In a holding brake, a friction disc must turn with the shaft yet slide freely along it by a few tenths of a millimetre. This hub joins them. It goes on a ground seat of 12 s6 against a 14.5 mm shoulder, the datum; the seat's first millimetre is undercut, and 9 mm of length is free. The disc lies from 2.3 to 6.3 mm behind the shoulder, has a 3 mm web, and its centre hole will be cut to suit the hub. Later a cover with a 25 mm hole must pass over the hub. The brake holds up to 3.3 N m, at about 110 °C and in lining dust. Production is 30,000 hubs a year.

The hub needs a shape that carries torque and lets the disc slide. A square does both, is easy to broach in the disc, and can be pressed from powder without further cutting of its flanks. A splined hub would spread the load better, but its fine teeth would hold dust.

The square is 18 mm over its flats with 2 mm corners. That makes 23.8 mm over the corners, which passes the 25 mm hole. The length is 8 mm, so the disc stays on the flats through all its travel, and a lead-in at the rear helps the disc on.

The bore is reamed to 12 H7 for a press fit, with a 0.3 mm chamfer at the shoulder. At the loosest fit, 0.010 mm, it still carries about 5 N m. At the tightest, the 3 mm wall at the flats sees nearly 300 MPa, which is high for sintered steel and must be tested.

CAD program (CadQuery, mm):

```python
"""Brake hub."""

import cadquery as cq

LEAD_IN = 0.5
HUB_SEAT_D = 12
HUB_AF = 18
HUB_R = 2
HUB_L = 8


def hub_outline(inset=0):
    side = HUB_AF - 2 * inset
    return cq.Sketch().rect(side, side).vertices().fillet(HUB_R - inset).reset()


def hub_blank():
    """Square, with a lead-in for the friction disc at its rear end."""
    lead_in = (
        cq.Workplane("XY", origin=(0, 0, HUB_L - LEAD_IN))
        .placeSketch(hub_outline(0.2))
        .extrude(LEAD_IN, taper=45)
    )
    return (
        cq.Workplane("XY")
        .placeSketch(hub_outline())
        .extrude(HUB_L - LEAD_IN)
        .union(lead_in)
    )


result = (
    hub_blank()
    .faces("<Z")
    .workplane(origin=(0, 0, 0))
    .cskHole(HUB_SEAT_D, HUB_SEAT_D + 2 * 0.3, 90)
)
```
